Two side towers carry the crank of an elliptical trainer. Each has a main member that holds the crank's bearing housing between a beam below and a plate above. Positions are (forward, up) in mm from the crank axis.

- Housing: 64.8 diameter, passing across the tower at (0, 0), welded in.
- Beam: top face 125 below the axis, rising 6° forward, 50 wide. The frame's tilt pivot lies under it at (−47, −217).
- Plate: underside 284 above the axis, rising 9° forward. It carries an upright centred at 124 forward; a second support stands at 218 forward.
- Side faces 40 apart, taking M4 screws: covers at (56, 266) on both faces; on the left tower also a panel at (53, 196) outside and a sensor at (31, 116) inside.
- Load at the housing: 2.7 kN down and 325 N·m of sideways bending.
- Dry room; 20,000 a year.

The member has to join three welded neighbours and give two flat faces 40 mm apart, so I take rectangular steel tube, 40 × 80 × 3 mm in S235, sawn and powder coated.

It leans 15° forward. Its foot then lands almost above the tilt pivot, and its head comes 80 mm forward, toward the upright that it supports. Against the sloping beam and plate this makes end cuts of 21° and 24°.

The 80 mm depth leaves 7.5 mm of side wall on each side of the 65 mm hole for the housing. Even if the housing lent no strength, the section there has about 2,200 mm³, so 325 N·m gives about 150 MPa against 235.

M4 threads go straight into the 3 mm walls, with four turns of thread. Every screw place is tapped in both walls, so one piece serves left and right. The housing's hole is cut before welding, the threads after it, clear of heat and distortion.

The part in FreeCAD (millimetres):

```python
"""Column, drawn lying: from the crank's axis x runs up the tube, and z points to the rear.

The places below are (forward, up) in the whole trainer, where the crank's axis is at CRANK.
"""

import FreeCAD as App
import Part
from FreeCAD import Vector
from math import cos, radians, sin, tan


def sind(angle): return sin(radians(angle))


def cosd(angle): return cos(radians(angle))


def tand(angle): return tan(radians(angle))


def polar(centre, r, angle): return centre[0] + r * cosd(angle), centre[1] + r * sind(angle)


def placement(x, z, angle):
    return App.Placement(Vector(x, 0, z), App.Rotation(Vector(0, 1, 0), angle))


def local(frame, at):
    p = frame.inverse().multVec(Vector(at[0], 0, at[1]))
    return p.x, p.z


CRANK = (462, 274)
TOWER_W = 40
TOWER_H = 80
WALL = 3
CORNER_R = 5
COLUMN_LEAN = 15
BEAM_X = 490
BEAM_Z = 137
BEAM_SLOPE = 6
BEAM_H = 30
BEAM_AT = placement(BEAM_X, BEAM_Z, -BEAM_SLOPE)
SEAM, SEAM_SLOPE = (434, 566), 9  # a point 1.5 PLATE_T above the plate's underside, measured square to it
DECK = placement(SEAM[0], SEAM[1], -SEAM_SLOPE)
PLATE_T = 8


def bar(wall, start, length):
    """A solid bar along x, smaller than the tube's outside by wall all round."""
    w, h = TOWER_W - 2 * wall, TOWER_H - 2 * wall
    box = Part.makeBox(length, w, h, Vector(start, -w / 2, -h / 2))
    long_edges = [e for e in box.Edges if e.BoundBox.XLength > length / 2]
    return box.makeFillet(CORNER_R - wall, long_edges)


def tower_tube(at, lean):
    """A tube that leans through at, from the top of the beam to the underside of the tower plate."""
    start = (BEAM_H / 2 - local(BEAM_AT, at)[1]) / cosd(lean + BEAM_SLOPE)
    end = (-1.5 * PLATE_T - local(DECK, at)[1]) / cosd(lean + SEAM_SLOPE)
    length = end - start + 200
    tube = bar(0, start - 100, length).cut(bar(WALL, start - 100, length))

    # the bevelled ends, seen from the side
    z = TOWER_H
    dx_start, dx_end = z * tand(lean + BEAM_SLOPE), z * tand(lean + SEAM_SLOPE)
    corners = [(start + dx_start, -z), (end + dx_end, -z), (end - dx_end, z), (start - dx_start, z)]
    outline = Part.makePolygon([Vector(px, -TOWER_W, pz) for px, pz in corners + corners[:1]])
    side = Part.Face(outline).extrude(Vector(0, 2 * TOWER_W, 0))
    return tube.common(side)


def cross_hole(d, x, z):
    return Part.makeCylinder(d / 2, 2 * TOWER_W, Vector(x, -TOWER_W, z), Vector(0, 1, 0))


COLUMN_AT = placement(CRANK[0], CRANK[1], COLUMN_LEAN - 90)
PANEL_SCREW = (515, 470)
SENSOR_R = 100
REED_SCREW = polar(CRANK, SENSOR_R + 20, 90 - COLUMN_LEAN)
OUTER_SCREW = (518, 540)

crank_hole = cross_hole(65, 0, 0)

# Threads stand at their major diameter
screw_holes = [cross_hole(4, *local(COLUMN_AT, at)) for at in (OUTER_SCREW, PANEL_SCREW, REED_SCREW)]

result = tower_tube(CRANK, COLUMN_LEAN).cut([crank_hole] + screw_holes)
Part.show(result)
```
